We need the side plate for the jaws of a hand crimper. Each jaw is a pair of these, 10.2 mm apart, and there are two jaws, so 20,000 a year; one plate should fit all four places.

Positions are x toward the handles, y from the tool's centre line:

- fulcrum bolt, 13.94 mm, at (0, 44)
- tail bolt, 11.94 mm, at (110, 41)
- die axle, 11.94 mm, at (−39, 28.25)
- index pin, 5 mm, sliding, at (−39.16, 41.25)
- spacer pin end, 5.8 mm, at (83, 40.5)
- timing roller, 12.7 mm, at (3, 0.1), half in each jaw

The bolts and axle run with 0.06 mm play. At full load each plate takes 20 kN outward at the axle, 7.1 kN outward at the tail and 27.1 kN back at the fulcrum. A 20.6 mm lug barrel lies on the centre line at x = −39 and must clear the plate. A handle tube swings round the tail bolt, 34 mm from its centre. Sites are damp.

The plate is a beam held at the fulcrum and pushed outward at both ends. It is deepest round the fulcrum and tapers to the tail. At 4.76 mm thick, the fulcrum bolt presses with 27,100/(13.94 × 4.76) = 408 MPa, which calls for hardened 42CrMo4.

At 20,000 a year I blank and pierce it, then harden it, grind the bores and notch, and nickel plate it against damp. A flat plate with through holes turns over to fit all four places. The index hole leaves a web of only 4.5 mm to the axle bore, less than the thickness, so it is drilled.

Two 11 mm lightening holes lie near mid-depth, where bending stress is low. The section at the rear one is still the most stressed: 7.1 kN × 43 mm/740 mm³ = 410 MPa. Beside the die the lower edge stands 12 mm off the centre line, 1.7 mm clear of the barrel. The notch has 0.5 mm rounded lips.

The part in OpenSCAD (millimetres):

```openscad
// Jaw plate.

$fn = 96;

FULCRUM = [0, 44];
AXLE_X = -39;
TAIL = [110, 41];
FULCRUM_D = 14;
TAIL_D = 12;
AXLE_D = 12;
PLAY = 0.06;  // of each ground fit
LEVER = -AXLE_X / TAIL[0];
HEAD_SPRING = 1.15;  // plates, tie bars and pins give this far at full load
HEAD_PLAY = PLAY * (4 + 5 * LEVER);  // and the play of all pins this far
OVER_TRAVEL = round(10 * (HEAD_SPRING + HEAD_PLAY)) / 10;  // the pieces are drawn unstrained, so the wheels stand this far into each other
TOE = 0.7;  // degrees that the strain turns each nose outward; the wheels are indexed as far inward, and butt square
WHEEL_AF = 58;
AXLE = [AXLE_X, (WHEEL_AF - OVER_TRAVEL) / 2];
INDEX_R = 13;
INDEX_D = 5;
INDEX_HOLE = INDEX_D + PLAY;
INDEX = AXLE + INDEX_R * [-sin(TOE), cos(TOE)];
PLATE_T = 4.76;
JAW_CORNERS = [[-73, 63.5, 21], [-73, 27.5, 32], [-59, 12.5, 18], [-17, 11.5, 16], [-9, 0.2, 4], [11, 1.6, 4],
               [60, 29, 140], [122, 29, 12], [122, 53, 11.5], [5, 63.5, 400]];  // x, y, radius
CORNER_STEPS = 32;  // facets of each rounded corner
LIGHTENING_D = 11;
LIGHTENING_AT = [[35, 37.5], [67, 40.5]];
SPACER = [83, 40.5];
SPIGOT_D = 6;
ROLLER = [3, 0.1];
ROLLER_D = 12.7;
NOTCH_D = ROLLER_D + PLAY;  // ground; its centre stands off the centre line, as the notches close in at mid-stroke
NOTCH_LIP_R = 0.5;

function xy(corner) = [corner[0], corner[1]];
function unit(v) = v / norm(v);

module rounded_polygon(corners) {
    n = len(corners);
    polygon([
        for (i = [0 : n - 1])
            let (
                corner = xy(corners[i]),
                radius = corners[i][2],
                to_last = unit(xy(corners[(i + n - 1) % n]) - corner),
                to_next = unit(xy(corners[(i + 1) % n]) - corner),
                half_angle = acos(to_last * to_next) / 2,
                start = corner + to_last * radius / tan(half_angle),
                centre = corner + unit(to_last + to_next) * radius / sin(half_angle),
                from = atan2(start[1] - centre[1], start[0] - centre[0]),
                sweep = sign(cross(to_next, to_last)) * (180 - 2 * half_angle)
            )
            for (k = [0 : CORNER_STEPS])
                let (a = from + sweep * k / CORNER_STEPS)
                centre + radius * [cos(a), sin(a)]
    ]);
}

module hole(at, d) {
    translate(at) circle(d = d);
}

module outline() {
    // rounds the lips of the notch
    offset(r = NOTCH_LIP_R) offset(delta = -NOTCH_LIP_R)
        difference() {
            rounded_polygon(JAW_CORNERS);
            hole(ROLLER, NOTCH_D);
        }
}

module plate() {
    linear_extrude(height = PLATE_T)
        difference() {
            outline();
            for (at = LIGHTENING_AT) hole(at, LIGHTENING_D);
            hole(FULCRUM, FULCRUM_D);
            hole(TAIL, TAIL_D);
            hole(AXLE, AXLE_D);
            hole(INDEX, INDEX_HOLE);
            hole(SPACER, SPIGOT_D);
        }
}

plate();
```
